- The coach pushes balls of 216 to 223 mm through this part into a launching machine. It guides them to the middle and steadies the plastic housing.
- Datum: the ball path's axis; x across, y up. The housing's opening is 256 mm, just outside.
- Two posts, 12.7 mm thick, carry the part from inside, with M5 screws at x = ±80, y = −113.
- Four guide bars, 9.5 mm thick, hang from its inner face on M5 screws at radius 122.5 mm, at 68°, 112°, 248° and 292°.
- The housing is fixed to it by M4 screws at x = ±238, y = −22.3, which lean 3° with the housing's wall.
- Room: the housing's inside lies 144 mm below the axis and 154 mm above it.
- Loads: hand pushes of about 50 N.
- 100 a year.

Every interface lies in one plane, so a flat plate does the job. I laser-cut it from 4.76 mm 6061, then drill and tap the leaning ear holes in a jig.

The bore is 232 mm. The largest ball passes with 4.5 mm all round, and once it is in the ring it stays clear of the housing's 256 mm opening.

The outside is 276 mm, which leaves a band 22 mm wide. The guide bars' holes keep 3.7 mm of metal to the bore. The two post holes fall on the rim itself, so each has a round boss of 9 mm radius.

Ears 22 mm wide reach out to the housing's screws. M4 threads cut straight into the plate have nearly seven turns, enough for a light cover, and no loose nuts are needed inside the housing.

CAD program (CadQuery, mm):

```python
"""Inlet ring."""

import math
import cadquery as cq

PLATE = 4.76
CLEAR = {3: 3.4, 4: 4.5, 5: 5.5, 6: 6.6, 8: 9}
SHELL_R = 202
SHELL_DRAFT = 3
SHELL_BAND = 14
CHUTE_Y = 184
CHUTE_OD = 276
INLET_D = 232
CHUTE_EAR = (238, -23)
CHUTE_EAR_W = 22
EAR_THREAD = 4
STAY_AT = (80, -113)
RAIL_R = 122.5
RAIL_ANGLES = (68, 112, 248, 292)
SIDES = (-1, 1)


def polar(radius, degrees):
    return radius * math.cos(math.radians(degrees)), radius * math.sin(math.radians(degrees))


EAR_WALL = SHELL_R - (-CHUTE_EAR[1] - SHELL_BAND) * math.tan(math.radians(SHELL_DRAFT))
WALL_IN = polar(1, SHELL_DRAFT)
EAR_GRIP = (EAR_WALL - CHUTE_Y - PLATE) / WALL_IN[0]
STAYS = [(sx * STAY_AT[0], STAY_AT[1]) for sx in SIDES]
RAILS = [polar(RAIL_R, a) for a in RAIL_ANGLES]


def on_rim(edge):
    """An upright edge where an ear or a stay lug meets the round rim."""
    c = edge.Center()
    return abs(math.hypot(c.x, c.y) - CHUTE_OD / 2) < 0.01 and abs(c.y) > 1


def chute_ring(bore, holes):
    ears = (
        cq.Workplane("XY")
        .center(0, CHUTE_EAR[1])
        .slot2D(2 * CHUTE_EAR[0] + CHUTE_EAR_W, CHUTE_EAR_W)
        .extrude(PLATE)
    )
    lugs = cq.Workplane("XY").pushPoints(STAYS).circle(9).extrude(PLATE)
    ring = (
        cq.Workplane("XY")
        .circle(CHUTE_OD / 2)
        .extrude(PLATE)
        .union(ears)
        .union(lugs)
        .edges("|Z")
        .filter(on_rim)
        .fillet(8)
    )

    ring = ring.cut(cq.Workplane("XY").circle(bore / 2).extrude(PLATE))
    ring = ring.cut(cq.Workplane("XY").pushPoints(STAYS + holes).circle(CLEAR[5] / 2).extrude(PLATE))

    # the threads in the ears stand square to the drafted shell wall
    for sx in SIDES:
        plane = cq.Plane(
            origin=(sx * CHUTE_EAR[0], CHUTE_EAR[1] + EAR_GRIP * WALL_IN[1], PLATE),
            xDir=(1, 0, 0),
            normal=(0, WALL_IN[1], -WALL_IN[0]),
        )
        ring = ring.cut(cq.Workplane(plane).circle(EAR_THREAD / 2).extrude(2 * PLATE, both=True))
    return ring


result = chute_ring(INLET_D, RAILS)
```
